A cup gripper comes with its own 63 mm round mounting disc, and that disc does not fit the robot's tool face. Design what goes between them.

With the robot's face as zero: it has a 31.5 mm centring bore 6 mm deep, four M6 threads 12 mm deep at 45° on a 50 mm circle, and a 6 mm dowel at (−25, 0) that stands out 6 mm. Its edge is 63 mm across.

The gripper's disc lies flat on the other side. It has a centring boss 20 mm across and 2 mm high, and M4 × 12 screws at (±7, ±24) that reach 8.5 mm beyond it. Nothing may stand above that side.

The load is 6 kg at the face, and a peak torque of 54 N m about the axis. Every millimetre of thickness pushes the cup further out. 500 a year; coffee gets on it.

Thickness moves the load further out, so the M4 screws and the sunk M6 heads settle it: 10 mm. The M6 counterbores are 6.5 mm deep, which puts the heads below the surface and leaves 3.5 mm under them. The M4 threads go right through and take the screws' full 8.5 mm.

A 4 mm high boss centres the plate in the robot's 31.5 mm bore, and a 20 mm recess, 3 mm deep, receives the gripper disc's boss with 1 mm to spare. Turning makes both round fits; the holes are drilled on the mill, and the dowel's is then reamed to 6.02 mm.

The dowel fixes the angle. If it alone carried 54 N m at 25 mm, it would press with 2,160 N on 6 × 6 mm, or 60 MPa, which 6061 bears easily. Its hole goes through, and the gripper's disc then keeps it in. The plate is anodised against coffee and cleaning.

CAD program (build123d, mm):

```python
"""Tool plate. Goes on the ISO 9409-1-50-4-M6 face."""

import math
from build123d import *

LEAD_IN = 0.5
FIT = 0.04
PILOT = 63
CENTRE_BORE = 31.5
TOOL_PCD = 50
TOOL_PIN = 6
TOOL_PLATE_T = 10
PLATE_SCREWS = [(x, y) for x in (-7, 7) for y in (-24, 24)]
METRIC = {2: (0.4, 2.4, 3.8, 1.5), 2.5: (0.45, 2.9, 4.5, 2), 3: (0.5, 3.4, 5.5, 2.5), 4: (0.7, 4.5, 7, 3), 5: (0.8, 5.5, 8.5, 4), 6: (1, 6.6, 10, 5)}
COUNTERBORE, HEAD_ROOM = {3: 6, 4: 8, 5: 9.5, 6: 11}, {4: 4.5, 5: 5.5, 6: 6.5}


def sin(degrees):
    return math.sin(math.radians(degrees))


def cos(degrees):
    return math.cos(math.radians(degrees))


def polar(r, angle):
    return r * cos(angle), r * sin(angle)


def bolt_circle(d, angles):
    return [polar(d / 2, a) for a in angles]


def chamfered(corners):
    """An outline of (r, z) points; a corner (r, z, c) is broken by c."""
    points = []
    for k, (r, z, *c) in enumerate(corners):
        for other in (corners[k - 1], corners[(k + 1) % len(corners)]) if c else ():
            share = c[0] / math.dist((r, z), other[:2])
            points.append((r + (other[0] - r) * share, z + (other[1] - z) * share))
        points += [] if c else [(r, z)]
    return points


def half_section(corners):
    """The face that a round piece is revolved from."""
    return Face(Wire.make_polygon([(r, 0, z) for r, z in chamfered(corners)]))


CORNERS = (45, 135, 225, 315)
PLATE_PILOT = 20
PLATE_PILOT_H = 2


def tool_plate_outline():
    return [(0, -4), ((CENTRE_BORE - FIT) / 2, -4, LEAD_IN), ((CENTRE_BORE - FIT) / 2, 0), (PILOT / 2, 0, LEAD_IN), (PILOT / 2, TOOL_PLATE_T, LEAD_IN),
            (PLATE_PILOT / 2, TOOL_PLATE_T, LEAD_IN), (PLATE_PILOT / 2, TOOL_PLATE_T - PLATE_PILOT_H - 1), (0, TOOL_PLATE_T - PLATE_PILOT_H - 1)]


with BuildPart() as plate:
    revolve(half_section(tool_plate_outline()), Axis.Z)
    with Locations(*[(x, y, TOOL_PLATE_T) for x, y in bolt_circle(TOOL_PCD, CORNERS)]):
        CounterBoreHole(METRIC[6][1] / 2, COUNTERBORE[6] / 2, HEAD_ROOM[6])
    with Locations((-TOOL_PCD / 2, 0)):
        Hole(TOOL_PIN / 2 + 0.01)
    with Locations(*PLATE_SCREWS):
        Hole(2)

result = plate.part
```
